- Job: roof and front of the cover over a welding positioner's lifting gear. It keeps out spatter and feet.
- Datum: x runs rearward, y from the middle plane, z from the shop floor.
- It starts on a floor plate whose top is at z = 25, at x = 618. Side walls stand with their outer faces at y = ±617. Two inner walls, 3 mm thick, run from the front to x = 1,465, with their faces toward the boom at y = ±290; this sheet is welded to them too.
- The rear wall's outline runs through (1937, ±617), (2094, ±473) and (2130, ±334).
- A boom with its links moves through the cover within y = ±282, from the front. Fully raised, its back reaches x = 1,827 at z = 525 and x = 1,852 at z = 455.
- Beside it, swinging plates reach z = 520.6 at x = 1,552.
- An oil tank reaches z = 233 at x = 885.
- Load: its own weight and an occasional knock.
- 20 a year.

The cover has to clear moving plates and still shed dust, so I want few seams. One 3 mm S235 sheet, laser-cut and folded, forms the two front noses, the slopes and the roof.

The nose rises to z = 122. The slope climbs to z = 535 at x = 1,440 and passes over the tank. The roof's underside is then at 532, which leaves 11.4 mm above the swinging plates. A roof 10 mm lower would leave 1.4 mm. That is too tight, however flat the roof: a folded and welded cover this high can come out 2 mm low, and a knock bends the sheet further, so the plates would strike it. The walls have to reach this roof. I ask their designer to bring the side walls and the inner walls up to the same slope and roof, and the top of the rear wall up 10 mm, to z = 532.

The slot is 580 mm wide, 8 mm clear of the links on each side, and open at the front so that the cover lifts off over the boom. Its rear edge would be a weak, sharp strip. I fold a lip 70 mm down there, at x = 1,856. It stiffens the edge and stays 7 mm behind the raised boom. A relief cut at each end of that bend keeps the sheet from tearing. The rear edge follows the wall's outline.

The model, in FreeCAD:

```python
"""Hood top."""

import math
import FreeCAD as App
import Part
from FreeCAD import Vector

PLATE, SHEET = 25, 3
HOOD_NOSE, HOOD_CREST, HOOD_H, NOSE_H = 618, 1440, 535, 122  # the roof clears the swinging plates by 11.4 mm
HOOD_Y, SLOT_Y, SLOT_END, SLOT_LIP, LIP_RELIEF = 617, 290, 1856, 70, 30
HOOD_REAR = [(1937, HOOD_Y), (2094, 473), (2130, 334)]


def mirrored(half):
    """A closed outline from its half at +y."""
    return [*half, *[(x, -y) for x, y in half[::-1]], half[0]]


def folded(points, width, t=SHEET):
    """A bent sheet, width to either side of the XZ plane. One face follows the points, the metal lies to their right, where all bends turn; the inside radius is t."""
    points, skins = [Vector(x, 0, z) for x, z in points], []
    ways = [(b - a).normalize() for a, b in zip(points, points[1:])]
    rights = [Vector(way.z, 0, -way.x) for way in ways]
    for depth in (0, t):
        at, edges = points[0] + rights[0] * depth, []
        for k in range(len(points) - 2):
            angle = ways[k].getAngle(ways[k + 1])
            back = 2 * t * math.tan(angle / 2)
            start = points[k + 1] - ways[k] * back + rights[k] * depth
            end = points[k + 1] + ways[k + 1] * back + rights[k + 1] * depth
            rise = (end - start).Length / 2 * math.tan(angle / 4)
            middle = (start + end) * 0.5 + (ways[k] - ways[k + 1]).normalize() * rise
            edges += [Part.LineSegment(at, start).toShape(), Part.Arc(start, middle, end).toShape()]
            at = end
        skins.append([*edges, Part.LineSegment(at, points[-1] + rights[-1] * depth).toShape()])
    cut_ends = [Part.LineSegment(p, p + right * t).toShape() for p, right in ((points[0], rights[0]), (points[-1], rights[-1]))]
    section = Part.Face(Part.Wire([*skins[0], cut_ends[1], *skins[1][::-1], cut_ends[0]]))
    return section.translated(Vector(0, -width, 0)).extrude(Vector(0, 2 * width, 0))


HOOD_PROFILE = [(HOOD_NOSE, PLATE), (HOOD_NOSE, NOSE_H), (HOOD_CREST, HOOD_H), (HOOD_REAR[-1][0], HOOD_H)]


def make_relief():
    """The slot across the end of the opening, with round ends."""
    r = 2 * SHEET
    x, y = SLOT_END + r, SLOT_Y + LIP_RELIEF - r
    wire = Part.Wire([
        Part.LineSegment(Vector(x + r, -y, 0), Vector(x + r, y, 0)).toShape(),
        Part.Arc(Vector(x + r, y, 0), Vector(x, y + r, 0), Vector(x - r, y, 0)).toShape(),
        Part.LineSegment(Vector(x - r, y, 0), Vector(x - r, -y, 0)).toShape(),
        Part.Arc(Vector(x - r, -y, 0), Vector(x, -y - r, 0), Vector(x + r, -y, 0)).toShape(),
    ])
    return Part.Face(wire).extrude(Vector(0, 0, 2 * HOOD_H))


def make_hood_top():
    """Both slopes, both noses and the roof in one sheet, with a lip at the end of the slot and a relief cut at either end of its bend."""
    top = folded(HOOD_PROFILE, HOOD_Y)
    outline = Part.makePolygon([Vector(x, y, 0) for x, y in mirrored([(0, HOOD_Y), *HOOD_REAR])])
    top = top.common(Part.Face(outline).extrude(Vector(0, 0, 2 * HOOD_H)))
    slot = Part.makeBox(SLOT_END + 4 * SHEET, 2 * SLOT_Y, 2 * HOOD_H, Vector(0, -SLOT_Y, 0))
    top = top.cut(slot).cut(make_relief())
    lip = folded([(SLOT_END, HOOD_H - SLOT_LIP), (SLOT_END, HOOD_H), (SLOT_END + 4 * SHEET, HOOD_H)], SLOT_Y - 2 * SHEET)
    return top.fuse(lip).removeSplitter()


result = make_hood_top()
Part.show(result)
```
